- Seals a network router on top of a rover's electronics box, so that rain doesn't get in where the router's leads pass.
- Router: flat base, 300 × 232 mm. The datum is its centre.
- Box lid: flat 2 mm aluminium sheet, larger than the router, with a 30 mm hole for the leads at the datum.
- Two M5 screws come up through the lid into the router, at (−138, −104) and (138, 104) mm. Nothing else holds it.
- Sun, showers and blown sand.
- Needed: 3 a year.

Two screws in opposite corners can't squeeze a seal evenly over a base of this size. I therefore give the water a long way to go, but that only delays it: where the sheet is barely pressed, a thin gap draws water in over any distance. The gasket is a full sheet instead of a frame, 296 × 228 mm, and water has to creep 99 mm from the nearest edge to reach the lead hole. At the two screw holes the path is only 7 mm, but there the squeeze is greatest. The gasket stays 2 mm inside the router's outline, so no edge shows or catches.

The gasket alone can't be trusted to keep rain out. Once the router is screwed down, the groove that is left round its edge, 2 mm deep, is therefore filled with neutral-cure silicone all the way round. That closes the way to the lead hole and to both screw holes. The silicone gets a day to cure before the rover goes out in rain, and it is cut and laid afresh whenever the router comes off.

EPDM stands sun and rain. At 1.5 mm the sheet follows small waves in the lid.

The lead hole is 30 mm like the lid's, and the screw holes are 5.5 mm. For three a year it is laser cut from sheet, which needs no cutting die. Whether gasket and silicone together are enough in driving rain has to be tested.

The model, in CadQuery:

```python
"""Router gasket."""

import cadquery as cq

CLEAR = {3: 3.4, 4: 4.5, 5: 5.5, 6: 6.6, 8: 9, 10: 11, 12: 13}
GASKET_T = 1.5
ROUTER = (300, 232, 55)
ROUTER_HOLE = 30


def diagonal(size, inset=12):
    """The two tapped holes under a bought unit."""
    return [(s * (size[0] / 2 - inset), s * (size[1] / 2 - inset)) for s in (-1, 1)]


def make_router_gasket():
    """Ends 2 inside the router's edge; that groove is filled with silicone once the router is screwed down."""
    w, d, _ = ROUTER
    return (
        cq.Workplane("XY")
        .box(w - 4, d - 4, GASKET_T, centered=(True, True, False))
        .edges("|Z")
        .fillet(3)
        .faces(">Z")
        .workplane(origin=(0, 0, GASKET_T))
        .hole(ROUTER_HOLE)
        .pushPoints(diagonal(ROUTER))
        .hole(CLEAR[5])
    )


result = make_router_gasket()
```
